The front edge of a switch's sheet cover has no screws, yet a foam seal pushes it up along 432 mm. Three of these parts, fixed under the cover, hold it down.

Datum: the cover's underside, and the rear edge of a ledge on the tray.

- The ledge is 1.0 mm thick and runs forward from the datum edge. Its underside lies 2.0 mm below the cover.
- The wall that carries the ledge starts 8 mm ahead of the edge.
- The cover is set down 6 mm to the rear of its place and then slid forward; the part must clear the ledge at first and find its way under it.
- With the cover home, the front may lift by no more than 0.2 mm.
- The cover is 1.0 mm galvanised steel, and its outside must stay smooth.
- 60,000 a year.

I step a strip of 1.0 mm galvanised steel, 40 mm wide, blanked and formed on a multi-slide. It matches the cover, so two spot welds hold it and no screw head shows outside.

The 12 mm foot lies flat under the cover. A 45° step takes the tongue down by 2.1 mm: the seal's gap of 1.0, the ledge's 1.0 and 0.1 mm of play. That play is all the cover can lift at the hook.

The tongue runs forward for 5 mm, and a further 2.5 mm dips by 20°, so it slides under the ledge even if the cover is held a little high. When home, the hook reaches about 5.6 mm under the ledge. A 6 mm slide therefore frees it, with roughly 0.4 mm to spare.

CAD program (OpenSCAD, mm):

```openscad
/*
Cover hook. Slides under the ledge of the front wall and holds the cover down on the gasket.

z = 0 is the cover's underside, and -y points forward. y = 0, where the foot meets the step,
lies 4 mm behind the ledge's rear edge when the cover is home.
*/

$fn = 96;

T = 1;
R = 0.8;
GASKET_GAP = 1; // between the ledge and the cover
HOOK_W = 40;
HOOK_STEP = GASKET_GAP + T + 0.1;
HOOK_FOOT = 12;
HOOK_TONGUE = 5;
HOOK_LEAD = 2.5;
HOOK_ANGLE = 20;

function heading(a, b) = atan2(b.y - a.y, b.x - a.x);
function normal(angle) = [-sin(angle), cos(angle)];
function reversed(list) = [for (i = [len(list) - 1 : -1 : 0]) list[i]];

// The path moved to its left by s, with bends of radius r along the path itself.
function side(points, s, r) =
    let (last = len(points) - 1)
    [
        points[0] + s * normal(heading(points[0], points[1])),
        for (i = [1 : last - 1])
            let (
                start = heading(points[i - 1], points[i]),
                end = heading(points[i], points[i + 1]),
                turn = (end - start + 540) % 360 - 180, // positive to the left
                bend = sign(turn) * r,
                centre = points[i] + bend / cos(turn / 2) * normal(start + turn / 2),
                steps = ceil($fn * abs(turn) / 360)
            )
            for (j = [0 : steps])
                centre + (s - bend) * normal(start + turn * j / steps),
        points[last] + s * normal(heading(points[last - 1], points[last]))
    ];

// Sheet whose middle runs through the points, bent with inside radius r.
module folded(points, length, t = T, r = R) {
    left = side(points, t / 2, r + t / 2);
    right = side(points, -t / 2, r + t / 2);

    rotate([90, 0, 90])
        linear_extrude(length, center = true)
            polygon(concat(left, reversed(right)));
}

foot = -T / 2;
step = HOOK_STEP;
tip = [-step - HOOK_TONGUE, foot - step];
lead = tip - HOOK_LEAD * [cos(HOOK_ANGLE), sin(HOOK_ANGLE)];
path = [[HOOK_FOOT, foot], [0, foot], [-step, foot - step], tip, lead];

folded(path, HOOK_W);
```
